Soft air bellows run along the back of a therapy glove's digits. This part holds them to the cloth between joints.

Datum: middle of the foot on the cloth; X along the digit, Z up.

- The bellows' axis is at z = 9.5 mm. Their 9 mm necks enter from both ends, and the first ribs begin at x = ±8 mm.
- Each neck has two ridges, 10.5 mm across and 2 mm wide, centred 3.2 and 6.3 mm in from the first rib. At some places one neck is replaced by a 6.4 mm tube.
- The bellows are already joined into a chain when this part goes on, and must come off again for repair. Hard 7.7 mm nipples join them, and reach inside each neck to 0.5 mm from the first rib.
- Below are two layers of 2 mm cloth with 4 mm holes at x = ±3.5 mm, each layer to be squeezed to 1.5 mm, then a 1.8 mm plate with 2.3 mm holes at x = ±3.5 mm, recessed 4.8 mm wide and 0.6 mm deep underneath.
- The centre lines of neighbouring digits come as near as about 19 mm.
- Load along X: 14 N push, 7.3 N pull.
- 280,000 a year.

The necks can't be threaded in endways, so each end wall has a keyhole open to one side. Its 9.1 mm seat lies behind an 8.5 mm mouth. The nipple keeps the 9 mm neck from flattening, so the mouth springs open by about 0.5 mm as the neck snaps through. That strains the 2.7 mm web behind the seat by about 2%, which ABS bears for the few times it is done. The walls are 2 mm thick, which puts their inner faces 0.2 mm from the first ridges; the ridges stand 0.7 mm above the seat's edge and hold the neck against suction.

The part is a frame, 16 × 14.5 × 18 mm, open across the digit. Two mould halves meet in that window and one slide forms both keyholes. ABS is stiff, and its studs can be heat-staked.

Two 2.2 mm studs reach through the plate. Their 3.8 mm shoulders stop it at 3 mm, which sets the squeeze on the cloth. A push of 14 N at 9.5 mm height tips the frame with 133 N mm. Over the 10.6 mm from the far stud to the foot's edge that is 12.5 N on 3.8 mm², or 3.3 MPa.

The part in build123d (millimetres):

```python
"""Anchor."""

from build123d import *

DRAFT = 1
NECK_HEIGHT = 9.5  # from the cloth to the bellows' centre line
ANCHOR_L, ANCHOR_W, ANCHOR_H, ANCHOR_WALL = 16, 14.5, 18, 2
KEYHOLE_D, KEYHOLE_GAP = 9.1, 8.5
STUD_D = 2.2
STUD_PITCH = 7
SHOULDER_D = 3.8
NIP = 1.5
HEAD_D, HEAD_SINK, HEAD_DOME = 4.8, 0.6, 0.5
PLATE_T = 1.8


def studs(place):
    return [place * Pos(x, 0, 0) for x in (-STUD_PITCH / 2, STUD_PITCH / 2)]


def stud(staked, layers=1):
    """It hangs from z = 0, through so many layers of cloth. As moulded it stands 1.75 diameters proud of the plate, which is the stock for its head."""
    nip = layers * NIP
    recess, tip = HEAD_SINK - nip - PLATE_T, STUD_D - 0.2
    stock = (3 * HEAD_SINK * HEAD_D ** 2 + HEAD_DOME * (1.5 * HEAD_D ** 2 + 2 * HEAD_DOME ** 2)) / (STUD_D ** 2 + STUD_D * tip + tip ** 2)
    with BuildPart() as pin:
        with BuildSketch(Plane.XZ) as half:
            with BuildLine():
                shank = Polyline((0, 0.5), (SHOULDER_D / 2, 0.5), (SHOULDER_D / 2 - 0.05, -nip), (STUD_D / 2, -nip), (STUD_D / 2, recess))
                if staked:
                    rim = Polyline(shank @ 1, (HEAD_D / 2, recess), (HEAD_D / 2, recess - HEAD_SINK))
                    end = TangentArc((0, recess - HEAD_SINK - HEAD_DOME), rim @ 1, tangent=(1, 0)) @ 0
                else:
                    end = Polyline(shank @ 1, (tip / 2, recess - stock), (0, recess - stock)) @ 1
                Line(end, shank @ 0)
            make_face()
            fillet(half.vertices().sort_by_distance((STUD_D / 2, -nip))[0], 0.2)
        revolve(axis=Axis.Z)
    return pin.part


def window_frame(foot, roof, radius, staked, layers):
    """A frame on the cloth, open across the digit, with two studs under it; its rear wall is upright."""
    rear, lean = -foot / 2, (foot - roof) / ANCHOR_H
    front = lambda z: foot / 2 - lean * z
    floor, ceiling = ANCHOR_WALL + 0.2, ANCHOR_H - ANCHOR_WALL
    with BuildPart() as frame:
        with BuildSketch(Plane.XZ) as side:
            Polygon((rear, 0), (front(0), 0), (front(ANCHOR_H), ANCHOR_H), (rear, ANCHOR_H), align=None)
            fillet(side.vertices().group_by(Axis.Y)[-1], radius)
            fillet(side.vertices().group_by(Axis.Y)[0], 0.9)
        extrude(amount=ANCHOR_W / 2, both=True, taper=DRAFT / 2)
        fillet(frame.edges().group_by(Axis.Y)[0] + frame.edges().group_by(Axis.Y)[-1], 0.8)
        with BuildSketch(Plane.XZ) as window:
            Polygon((rear + ANCHOR_WALL, floor), (front(floor) - ANCHOR_WALL, floor), (front(ceiling) - ANCHOR_WALL, ceiling), (rear + ANCHOR_WALL, ceiling), align=None)
            fillet(window.vertices(), 0.8)
        extrude(amount=ANCHOR_W, both=True, taper=-DRAFT / 2, mode=Mode.SUBTRACT)
        with Locations(*studs(Location())):
            add(stud(staked, layers))
    return frame.part


def keyhole(length):
    """What an anchor's end walls leave free: a neck snaps in from the side."""
    lip = KEYHOLE_GAP / 2
    with BuildPart() as room:
        with BuildSketch(Plane.YZ):
            with Locations((0, NECK_HEIGHT)):
                Circle(KEYHOLE_D / 2)
                Polygon((0, -lip), (4.5, -lip), (ANCHOR_W / 2 + 1, -lip - 1.2), (ANCHOR_W / 2 + 1, lip + 1.2), (4.5, lip), (0, lip), align=None)
        extrude(amount=length / 2, both=True)
    return room.part


staked = True

with BuildPart() as anchor:
    add(window_frame(ANCHOR_L, ANCHOR_L, 2, staked, layers=2))
    add(keyhole(2 * ANCHOR_L), mode=Mode.SUBTRACT)

result = anchor.part
```
